- Gives a pneumatic gripper a place for its type and pressure range. 3,000 a year.
- It goes on a broad face of the cylinder: anodised aluminium, flat, 54 mm long.
- Two open slots for switches run the full length of that face. The flat strip between them is 14 mm wide, and switches must still slide in and out.
- Its middle lies 26 mm from the cylinder's front edge, on the centre line.
- It meets grease, cleaning cloths and the warmth of a moulding machine.

Grease and wiping would soon ruin paper, so I use self-adhesive polyester film, 0.1 mm thick. It adds nothing that matters to the gripper's thickness.

The slots decide the width. At 9 mm the film leaves 2.5 mm free on each side of the 14 mm strip, so a label stuck on slightly askew still doesn't reach a switch. At 35 mm long it ends 8.5 mm from the front edge and 10.5 mm from the rear. The corners are rounded to 0.5 mm, because sharp corners lift first when the face is wiped.

A steel-rule die cuts the outline in one stroke. At this volume cutting by laser would be a close rival, but the die is simple and gives a clean edge.

CAD program (CadQuery, mm):

```python
"""Label."""

import cadquery as cq

LABEL_LENGTH = 35
LABEL_WIDTH = 9
LABEL_CORNER = 0.5
LABEL_THICKNESS = 0.1

result = (
    cq.Workplane("XY")
    .rect(LABEL_LENGTH, LABEL_WIDTH)
    .extrude(LABEL_THICKNESS)
    .edges("|Z")
    .fillet(LABEL_CORNER)
)
```
